The hood of a mobile robot needs its rear end wall, 300 a year. Heights are from the ground, other sizes from the robot's centre:
- The body's outer faces lie 321 mm to each side and 421 mm back, with 50 mm corners. A top plate, welded on, starts at 229. Side panels end 269 back. A rubber foot reaches up to 61.5.
- The battery slides out backward. It is 382 wide over its ears and stands from 90 to 223. Its door has M4 screws at ±202, heights 104 and 212.
- Two shoulder screws, 5.5 mm, stay in the chassis at ±142, height 78. The hood lifts straight up off them. An M4 screw holds each side, 280 back, height 78.
- Seen from outside, a scanner display, 34 wide, faces out of the left corner from 178 to 202.
- A stop button's cup, bore 38, sits at 238 right, height 190.
- Lamp strips lie behind both corners at 138. Outside, lenses 17 high cover them, from 218 on the end round to 305 back on each side.

One sheet can form the end and both corners. I use 2 mm 5052, which rolls to the 50 mm corner without cracking and welds to the top plate. The large openings are laser-cut in the flat blank, about 900 mm long; then both corners are rolled.

The wall stands from 62 to 229 and runs forward along each side to 270. The battery opening is 388 mm wide, which leaves 3 mm beside each ear. Its sill is at 88, and it is open at the top, where the top plate closes it. Only a 26 mm strip remains below, and 7 mm of it above each screw slot, so the wall gets its stiffness from the welded plate.

Slots 6 mm wide, open below and flared to 14 mm, drop over the shoulder screws. The M4 side screws have 5.5 mm holes for play. Clinch nuts take the door's screws, as 2 mm is too thin to tap. Lamp slots are 12 mm high, and the display's opening covers 52° of the corner. Edges are brushed before rolling, since no cutter reaches them later.

The part in CadQuery (millimetres):

```python
"""Rear wall. Drawn as if at the front."""

import cadquery as cq

SIDES = (1, -1)  # right, left
HALF_W, HALF_L, CORNER_R = 321, 421, 50
CORNER_X, CORNER_Y = HALF_W - CORNER_R, HALF_L - CORNER_R
SHELL_TOP = 232
SHELL_Z = 62
WALL_T = 2
TOP_T = 3
WALL_TOP = SHELL_TOP - TOP_T
SEAM_Y = 270
LEG_SCREW_Y = 280
END_SCREW_X, END_SCREW_Z = 142, 78  # the shoulder screws
END_SLOT = 6
END_MOUTH = 4
HOOD_HOLE = 5.5
STOP_X = 238
STOP_Z = 190
STOP_CUP = (38, 44)
LAMP_Z = 138
LENS_H = 17
LAMP_Y = 305
REAR_LAMP_X = 218
LAMP_SLOT = 12
DISPLAY_Z, DISPLAY_ARC, DISPLAY_R = (175, 223), 52, (10, 5)
SCANNER_TURN = -45
DOOR_OPENING = (194, 88)
DOOR_SCREWS = [(s * 202, z) for s in SIDES for z in (104, 212)]
THIN_T = 3
EDGE_BREAK = 0.3  # on cut edges that a hand meets, which are brushed
CLINCH = {3: (4.2, 6.3, 1.5), 4: (5.4, 7.9, 2)}  # hole, body and height of a clinch nut
CLINCH_D = CLINCH[4][0]


def break_edges(edges, size):
    """Along a sheet's faces, not across its thickness."""
    return edges.filter(lambda e: e.Length() > THIN_T + 0.01).chamfer(size)


def u_section(half_w, half_l, radius, t, open_y):
    """Plan of a strip that runs round the front corners and ends at y = -open_y."""
    x, y = half_w - radius, half_l - radius
    inner_w, inner_l = half_w - t, half_l - t
    return (
        cq.Workplane("XY", origin=(0, 0, SHELL_Z))
        .moveTo(-half_w, -open_y)
        .lineTo(-half_w, -y)
        .tangentArcPoint((-x, -half_l), relative=False)
        .lineTo(x, -half_l)
        .tangentArcPoint((half_w, -y), relative=False)
        .lineTo(half_w, -open_y)
        .lineTo(inner_w, -open_y)
        .lineTo(inner_w, -y)
        .tangentArcPoint((x, -inner_l), relative=False)
        .lineTo(-x, -inner_l)
        .tangentArcPoint((-inner_w, -y), relative=False)
        .lineTo(-inner_w, -open_y)
        .close()
    )


def corner_strip(start, inner, outer, height):
    """A round-ended strip about the front right corner's centre, between two radii; the lens begins at x = start."""
    longer = (height - LENS_H) / 2
    front, side = start - CORNER_X - longer + height / 2, CORNER_Y - LAMP_Y + longer - height / 2
    strip = (
        cq.Workplane("XY")
        .moveTo(front, -outer)
        .lineTo(0, -outer)
        .tangentArcPoint((outer, 0), relative=False)
        .lineTo(outer, side)
        .lineTo(inner, side)
        .lineTo(inner, 0)
        .tangentArcPoint((0, -inner), relative=False)
        .lineTo(front, -inner)
        .close()
        .extrude(height / 2, both=True)
    )
    front_end = cq.Workplane("XZ", origin=(front, -inner, 0)).circle(height / 2).extrude(outer - inner)
    side_end = cq.Workplane("YZ", origin=(inner, side, 0)).circle(height / 2).extrude(outer - inner)
    return strip.union(front_end).union(side_end)


def display_opening():
    """The opening before the scanner's display, square to the rolled corner."""
    low, high = DISPLAY_Z
    return (
        cq.Workplane("XZ")
        .moveTo(CORNER_R - WALL_T / 2, (low + high) / 2)
        .rect(WALL_T + 2, high - low)
        .revolve(DISPLAY_ARC, (0, 0, 0), (0, 1, 0))
        .edges("%LINE and <Z")
        .fillet(DISPLAY_R[0])
        .edges("%LINE and >Z")
        .fillet(DISPLAY_R[1])
        .rotate((0, 0, 0), (0, 0, 1), 270 + SCANNER_TURN - DISPLAY_ARC / 2)
    )


def end_wall(lamp_x, edge):
    wall = u_section(HALF_W, HALF_L, CORNER_R, WALL_T, SEAM_Y).extrude(WALL_TOP - SHELL_Z)
    wall = break_edges(wall.edges("<Z or >Y"), edge)

    slot = corner_strip(lamp_x, CORNER_R - WALL_T - 1, CORNER_R + 1, LAMP_SLOT).translate((CORNER_X, -CORNER_Y, LAMP_Z))
    wall = wall.cut(slot).cut(slot.mirror("YZ"))

    wall = wall.cut(display_opening().translate((-CORNER_X, -CORNER_Y, 0)))
    around_display = cq.selectors.BoxSelector(
        (-HALF_W - 1, -HALF_L - 1, DISPLAY_Z[0] - 1),
        (-CORNER_X - 14, -CORNER_Y - 14, DISPLAY_Z[1] + 1),
    )
    wall = break_edges(wall.edges(around_display), edge)

    stop = cq.Workplane("XZ", origin=(STOP_X, -HALF_L, STOP_Z)).circle(STOP_CUP[0] / 2).extrude(-WALL_T)
    half, foot = END_SLOT / 2, SHELL_Z - END_SCREW_Z
    screw_slot = (
        cq.Workplane("XZ", origin=(END_SCREW_X, -HALF_L, END_SCREW_Z))
        .moveTo(half + END_MOUTH, foot)
        .lineTo(half, foot + END_MOUTH)
        .lineTo(half, 0)
        .threePointArc((0, half), (-half, 0))
        .lineTo(-half, foot + END_MOUTH)
        .lineTo(-half - END_MOUTH, foot)
        .close()
        .extrude(-WALL_T)
    )
    wall = wall.cut(stop).cut(screw_slot).cut(screw_slot.mirror("YZ"))
    wall = wall.edges(cq.selectors.NearestToPointSelector((STOP_X, -HALF_L, STOP_Z))).chamfer(edge)

    hood_holes = (
        cq.Workplane("YZ")
        .moveTo(-LEG_SCREW_Y, END_SCREW_Z)
        .circle(HOOD_HOLE / 2)
        .extrude(HALF_W, both=True)
    )
    return wall.cut(hood_holes)


edge = EDGE_BREAK

half, sill = DOOR_OPENING
door_top = SHELL_TOP + 10
door = (
    cq.Workplane("XZ", origin=(0, -HALF_L, 0))
    .moveTo(0, (sill + door_top) / 2)
    .rect(2 * half, door_top - sill)
    .extrude(2 * WALL_T, both=True)
    .edges("|Y")
    .fillet(3)
)
wall = end_wall(REAR_LAMP_X, edge).cut(door)
around_door = cq.selectors.BoxSelector(
    (-half - 1, -HALF_L - 1, sill - 1),
    (half + 1, -HALF_L + WALL_T + 1, SHELL_TOP),
)
wall = break_edges(wall.edges(around_door), edge)

door_screws = (
    cq.Workplane("XZ", origin=(0, -HALF_L, 0))
    .pushPoints(DOOR_SCREWS)
    .circle(CLINCH_D / 2)
    .extrude(-WALL_T)
)

result = wall.cut(door_screws)
```
